Where the cable harness leaves a robot's waist, it must be clamped to the turret. We need the support for that clamp, one on each of 400 robots a year.

The mounting surface is the flat face of a round boss. It is free between radii of 118 and 182 mm from the boss's axis, with thick iron behind it.

The harness is 38 mm thick. Its centre line must pass 208 mm from the boss's axis and 49 mm above the face. There it runs parallel to the face and square to the radius.

The clamp is a bought plastic block, 62 mm across the harness, 30 mm along it and 52 mm deep. The harness's centre is 28 mm from its base. Two M6 screws, 48 mm apart, go right through it. The fitter can't hold nuts behind it.

Allow 100 N of cable pull in any direction, reversing with each swing.

The harness hangs just outside the boss, so the support is an angle: a foot on the face and a leg that stands up beside the harness. It is cut from 4 mm S235 by laser and folded once.

The leg's outer side is 28 mm from the harness's centre, where the clamp's base belongs. That puts it at a radius of 180 mm. The foot runs inward to 140 mm, wholly on the free face, and two M6 screws hold it.

As the harness runs parallel to the face, the clamp's 62 mm stands upright. Its screws come at heights of 25 and 73 mm, and the leg is 84 mm high to back the whole clamp. The two holes are 8.7 mm, for clinch nuts pressed in from behind, so nobody has to hold a nut.

The foot is weakest across its two screw holes, 75 mm from the harness's centre, where its cut corners leave it 60 mm wide. There 100 N gives at most 100 × 75 / 125 = 60 MPa, low enough for reversing pulls.

CAD program (build123d, mm):

```python
"""Waist bracket."""

from typing import NamedTuple
from build123d import *

PITCH = {3: 0.5, 4: 0.7, 5: 0.8, 6: 1, 8: 1.25, 10: 1.5, 12: 1.75, 14: 1, 16: 2, 20: 2.5, 23: 1, 32: 1.5, 40: 1.5}  # ISO 261; M14 and all over M20 are fine
CLEARANCE = {3: 3.4, 4: 4.5, 5: 5.5, 6: 6.6, 8: 9, 10: 11, 12: 13.5, 16: 17.5}  # ISO 273
HEAD = {3: (5.5, 2.5), 4: (7, 3), 5: (8.5, 4), 6: (10, 5), 8: (13, 6), 10: (16, 8), 12: (18, 10), 16: (24, 14)}  # ISO 4762: head, key


class Bolts(NamedTuple):
    """Cap screws of class 12.9, set with threadlocker, at spots of a joint face; grip is the length that they clamp."""
    spots: tuple
    d: int
    grip: float
    length: int

    @property
    def thread(self):
        return self.length - self.grip + 1.5 * PITCH[self.d]

    @property
    def drilled(self):
        return self.thread + 2 * PITCH[self.d]

    @property
    def core(self):
        return round(self.d - PITCH[self.d], 1)

    @property
    def sink(self):
        return HEAD[self.d][0] + (1 if self.d < 8 else 2)


class Flange(NamedTuple):
    """A leg of sheet that is folded up square. root: on the underside where the bend starts, x outward."""
    root: Location
    width: float
    height: float


def ahead(x, y=0, z=0):
    return Plane((x, y, z), (0, 1, 0), (1, 0, 0)).location


def stepped(*steps):
    """Points (r, z) of a run of cylinders, each given as (diameter, from, to)."""
    return [(d / 2, z) for d, start, end in steps for z in (start, end)]


def filled(contour):
    """A contour (r, z) closed to the axis."""
    return [(0, contour[0][1]), *contour, (0, contour[-1][1])]


FLIP = Rot(180, 0, 0)
SPIGOT = 5
CLAMP_SIZE, CLAMP_AXIS = (62, 30, 52), 28
CLAMP_BOLTS = Bolts(((-24, 0), (24, 0)), 6, 45, 55)
CLINCH_HOLE = 8.7
BRACKET_THICK, BRACKET_WIDTH, BRACKET_FOOT = 4, 66, 40
BRACKET_BOLTS = Bolts(((-CLAMP_AXIS - 29, -14), (-CLAMP_AXIS - 29, 14)), 6, BRACKET_THICK, 14)
CROSS_CLAMP = 49
WAIST_BRACKET = CROSS_CLAMP + 20  # its clamp stands upright


def bracket_leg(height):
    return Flange(Pos(-CLAMP_AXIS - 2 * BRACKET_THICK, 0), BRACKET_WIDTH, height + CLAMP_SIZE[1] / 2)


def clamp_on_bracket(height, turn=0):
    """A bracket's origin lies under the bundle that it holds."""
    return ahead(-CLAMP_AXIS, 0, height) * Rot(0, 0, turn)


def outline(points, radius=0):
    """A polygon with rounded corners."""
    area = sum(a[0] * b[1] - a[1] * b[0] for a, b in zip(points, [*points[1:], points[0]]))
    with BuildSketch() as sketch:
        Polygon(*(points if area > 0 else points[::-1]), align=None)
        if radius:
            fillet(sketch.vertices(), radius)
    return sketch.sketch


def rectangle(x0, y0, x1, y1, radius=0):
    return outline([(x0, y0), (x1, y0), (x1, y1), (x0, y1)], radius)


def spun(profile):
    """A profile (r, z) revolved about z."""
    with BuildPart() as body:
        revolve(Plane.XZ * outline(profile), Axis.Z)
    return body.part


def rod(d, start, end):
    return spun(filled(stepped((d, start, end))))


def cut(shape, face=Pos(), spots=((0, 0),)):
    add([face * Pos(spot) * shape for spot in spots], mode=Mode.SUBTRACT)


def cleared(face, bolts, sink=0):
    """Clearance holes over a joint face, counterbored so far over the heads' seat."""
    steps = [(CLEARANCE[bolts.d], -SPIGOT, bolts.grip)] + [(bolts.sink, bolts.grip, bolts.grip + sink)] * bool(sink)
    cut(spun(filled(stepped(*[(d, max(start, 0), end) for d, start, end in steps]))), face, bolts.spots)


def pierced(face, d, thick, spots=((0, 0),)):
    cut(rod(d, 0, thick), face, spots)


def fold(leg, thick):
    """A square bend, with an inside radius of one thickness, and its leg."""
    with BuildSketch(Plane.XZ) as section:
        with Locations((0, 2 * thick)):
            Circle(2 * thick)
            Circle(thick, mode=Mode.SUBTRACT)
            Rectangle(2 * thick, 2 * thick, align=(Align.MIN, Align.MAX), mode=Mode.INTERSECT)
        add(rectangle(thick, 2 * thick, 2 * thick, leg.height))
    extrude(leg.root * section.sketch, leg.width / 2, both=True)


height = WAIST_BRACKET
clamp = clamp_on_bracket(CROSS_CLAMP, 90)

leg = bracket_leg(height)
with BuildPart() as body:
    with BuildSketch() as foot:
        add(rectangle(-CLAMP_AXIS - BRACKET_FOOT, -BRACKET_WIDTH / 2, leg.root.position.X, BRACKET_WIDTH / 2))
        chamfer(foot.vertices().group_by(Axis.X)[0], 14)
    extrude(amount=BRACKET_THICK)
    fold(leg, BRACKET_THICK)
    fillet(body.edges().filter_by(Axis.X).group_by(Axis.Z)[-1], 4)
    cleared(Pos(), BRACKET_BOLTS)
    pierced(clamp * FLIP, CLINCH_HOLE, BRACKET_THICK, CLAMP_BOLTS.spots)

result = body.part
```
